- Left-hand hinge arm, seen from the front, of a robot's nodding head. It also tells a light barrier when the head is near its lowest position.
- Datum: the tilt axis and the head's middle plane; "forward" is toward the face.
- The head frame's flat back is 19.5 mm forward of the axis. Two 2.9 mm screws come through it 8 mm above and 16 mm below the axis; a 3 mm peg, 2 mm high, stands 8 mm below. All three are 26 mm off the middle plane.
- A knurled 8 mm steel pivot is pressed in from outside, its head 29.5 mm from the middle plane. A bearing flange ends at 22.2 mm.
- Infrared barrier, fixed: slot from 26 to 31 mm off the middle plane, open from 34 to 43 mm below the axis, 11 degrees to the front. Travel is 5 degrees down to 35 up.
- Load: about 4 N on the pivot when the robot is lifted by its head.

One moulding does both jobs: a 2.5 mm web whose lower corner is the barrier's vane. I use black acetal, because the natural colour lets some infrared through.

The web lies from 27 to 29.5 mm off the middle plane, so it runs in the 5 mm slot with 1 mm on the inner side and 1.5 mm on the outer. The head's side play of 0.3 mm can cut the inner gap to 0.7 mm. Its corner reaches 41 mm from the axis, 2 mm short of the slot's end. It enters the beam only when the head looks a few degrees below level, which gives one clear edge to home on.

Around the pivot a 13 mm hub makes the part 7 mm thick, with a bore 0.08 mm under size for the knurl. It ends 0.3 mm from the bearing's flange.

The foot carries two screw bosses and a hole for the peg, which sets the position before the screws pull. A rib joins foot and hub.

The model, in CadQuery:

```python
"""Tilt flag, the left-hand hinge arm; its corner is the light barrier's vane.

The origin is on the tilt axis at the web's outer face, 29.5 mm off the middle plane.
With the head level, X points up, Y forward and Z toward the middle plane.
"""

import math
import cadquery as cq

DRAFT = 0.75
PLATE = 2.5
RIB = 1.5
LEAD = 0.3  # lead-in chamfer
KNURLED_PRESS = 0.08
PLAY = 0.2  # between moulded faces that slip together
PILOT = 2.3  # thread-forming screws
BOSS = 6.4
PEG_D, PEG_H = 3, 2
PIVOT_D = 8
CHEEK_W = 7
CHEEK_HUB_D = 13
CHEEK_SCREWS = (-16, 8)
CHEEK_PEG = -8
VANE = ((-36, 19.5), (-39.8, 10))
FRAME_Z = 19.5


def lean(height, degrees=DRAFT):
    return abs(height) * math.tan(math.radians(degrees))


def turned(*corners):
    """A solid of revolution about Z through (radius, height) corners."""
    return cq.Workplane("XZ").polyline(corners).close().revolve(360, (0, 0, 0), (0, 1, 0))


def bore(d, mouth, end):
    """A straight hole along Z with a lead-in at its mouth."""
    return turned((0, mouth), (d / 2 + LEAD, mouth), (d / 2, mouth + math.copysign(LEAD, end - mouth)), (d / 2, end), (0, end))


def pilot(d, mouth, end):
    """The cored hole for a thread-forming screw, with a lead-in and the least draft."""
    r = d / 2 + 0.04
    return turned((0, mouth), (r + LEAD, mouth), (r, mouth + math.copysign(LEAD, end - mouth)), (r - lean(end - mouth, 0.55), end), (0, end))


def drafted(length, width, x, y, tip):
    """A block raised from the web to the height tip, narrowing by the draft angle."""
    return (
        cq.Workplane("XY", origin=(x, y, PLATE))
        .rect(length, width)
        .extrude(tip - PLATE, taper=DRAFT)
    )


def in_foot(hole, x):
    """A hole along Z, turned to enter the foot at x."""
    return hole.rotate((0, 0, 0), (1, 0, 0), 90).translate((x, FRAME_Z, CHEEK_W / 2))


# The hinge arm: a web, a hub for the pivot, and a foot on the head frame.
first, last = CHEEK_SCREWS
hub = turned(
    (0, CHEEK_W),
    (CHEEK_HUB_D / 2, CHEEK_W),
    (CHEEK_HUB_D / 2 + lean(CHEEK_W - PLATE), PLATE),
    (0, PLATE),
)
flag = (
    cq.Workplane("XY")
    .polyline([(13, FRAME_Z), *VANE, (-3, -8), (5, -8), (9, -2)])
    .close()
    .extrude(PLATE)
    .union(hub)
    .union(drafted(last - first, 3.3, (first + last) / 2, FRAME_Z - 0.6, CHEEK_W))
    .union(drafted(RIB + 0.2, FRAME_Z - 6, 0, FRAME_Z / 2 + 2, CHEEK_W - 1))
)
for x in CHEEK_SCREWS:
    flag = flag.union(drafted(BOSS, 9.7, x, FRAME_Z - 3.8, CHEEK_W))

# Trim the foot flat
flag = flag.cut(cq.Workplane("XZ", origin=(0, FRAME_Z, 0)).rect(100, 100).extrude(-5))

# Pivot bore
flag = flag.cut(bore(PIVOT_D - KNURLED_PRESS, 0, CHEEK_W / 2))
flag = flag.cut(bore(PIVOT_D - KNURLED_PRESS, CHEEK_W, CHEEK_W / 2))

# Pilot holes and a peg's hole in the foot
for x in CHEEK_SCREWS:
    flag = flag.cut(in_foot(pilot(PILOT, 0, 9.5), x))
flag = flag.cut(in_foot(bore(PEG_D + PLAY, 0, PEG_H + 1.5), CHEEK_PEG))

result = flag
```
